- Raises a ball-joint hose holder above the cover of a robot's wrist.
- Datum: a flat round pad on the cast aluminium cover, 50 mm across, with 18 mm of metal under its middle 32 mm and 5 mm round that.
- The holder's foot is 24 mm across and must stand 40 mm above the pad. It has an M10 stud, 14 mm long.
- The hose runs 56 mm above that foot and pulls sideways with about 11 N.
- The wrist turns and tilts all day, in wood dust.
- It must come off with the cover in place.
- 1,500 a year.

At 11 N the load is small: 11 × (40 + 56) = 1.06 Nm at the pad. One central stud is enough, and lets the post screw off from outside. It is set in thread-locking sealant, since the wrist never rests. A post round all over would give a spanner no hold to tighten it or to break the sealant. So it has two milled flats on its 30 mm part, 27 mm across and 14 mm high, 1 mm above the flange.

The post is turned in one piece from 6061-T6 bar, with an M10 stud 14 mm long below. A relief of 7.6 mm behind the thread lets the flange pull down flat. Even if that neck carried all the bending, it would see only 25 MPa. In twist it yields at about 12 Nm, so the sealant is a low-strength one, which lets go well before that.

The flange, 48 mm across and 10 thick, fills the 50 mm pad and takes the tipping. Above it the post narrows to 30 mm, still wider than the holder's 24 mm foot. The top is tapped M10, 17 mm deep, so the holder's 14 mm stud seats before it bottoms. Anodising protects the surface.

The part in OpenSCAD (millimetres):

```openscad
// Hose post.

$fn = 96;
eps = 0.01;

LEAD_IN = 0.8;
PITCH = 1.5;  // M10

CLAMP_STUD = 10;
CLAMP_THREAD = 14;
UNDERCUT_D = 7.6;
UNDERCUT_H = 3;
UNDERCUT_LEAD = 0.5;

FLANGE_D = 48;
FLANGE_H = 10;
POST_D = 30;
HOSE_POST_H = 40;
HOSE_POST_THREAD = CLAMP_THREAD + 3;

// Two flats, 1 mm above the flange, by which a spanner tightens the post and undoes it
SPANNER = 27;
SPANNER_FLAT_H = 14;
SPANNER_FLAT_L = 30;
SPANNER_FLAT_R = 5;
SPANNER_FLAT_Y = 16;


// Stud, undercut, flange and post, with a lead-in on each outside corner
module turned_piece() {
    stud = CLAMP_STUD / 2;
    neck = UNDERCUT_D / 2;
    flange = FLANGE_D / 2;
    post = POST_D / 2;

    rotate_extrude()
        polygon([
            [0, -CLAMP_THREAD],
            [stud - LEAD_IN, -CLAMP_THREAD],
            [stud, -CLAMP_THREAD + LEAD_IN],
            [stud, -UNDERCUT_H - UNDERCUT_LEAD],
            [stud - UNDERCUT_LEAD, -UNDERCUT_H],
            [neck, -UNDERCUT_H],
            [neck, 0],
            [flange - LEAD_IN, 0],
            [flange, LEAD_IN],
            [flange, FLANGE_H - LEAD_IN],
            [flange - LEAD_IN, FLANGE_H],
            [post, FLANGE_H],
            [post, HOSE_POST_H - LEAD_IN],
            [post - LEAD_IN, HOSE_POST_H],
            [0, HOSE_POST_H]
        ]);
}

// A tapped hole that goes down from z = 0, with the drilled hole under the thread
module tap(d, depth, pitch) {
    drilled = depth + 2 * pitch;

    translate([0, 0, -depth])
        cylinder(d = d, h = depth + eps);
    translate([0, 0, -drilled])
        cylinder(d = d - pitch, h = drilled);
}

module oblong(length, width, r) {
    offset(r = r)
        square([length - 2 * r, width - 2 * r], center = true);
}

module spanner_flat() {
    depth = SPANNER_FLAT_Y - SPANNER / 2;

    translate([0, 0, -depth])
        linear_extrude(depth)
            oblong(SPANNER_FLAT_L, SPANNER_FLAT_H, SPANNER_FLAT_R);
}


difference() {
    turned_piece();

    // Hose holder
    translate([0, 0, HOSE_POST_H])
        tap(CLAMP_STUD, HOSE_POST_THREAD, PITCH);

    for (way = [1, -1])
        translate([0, way * SPANNER_FLAT_Y, FLANGE_H + 1 + SPANNER_FLAT_H / 2])
            rotate([-way * 90, 0, 0])
                spanner_flat();
}
```
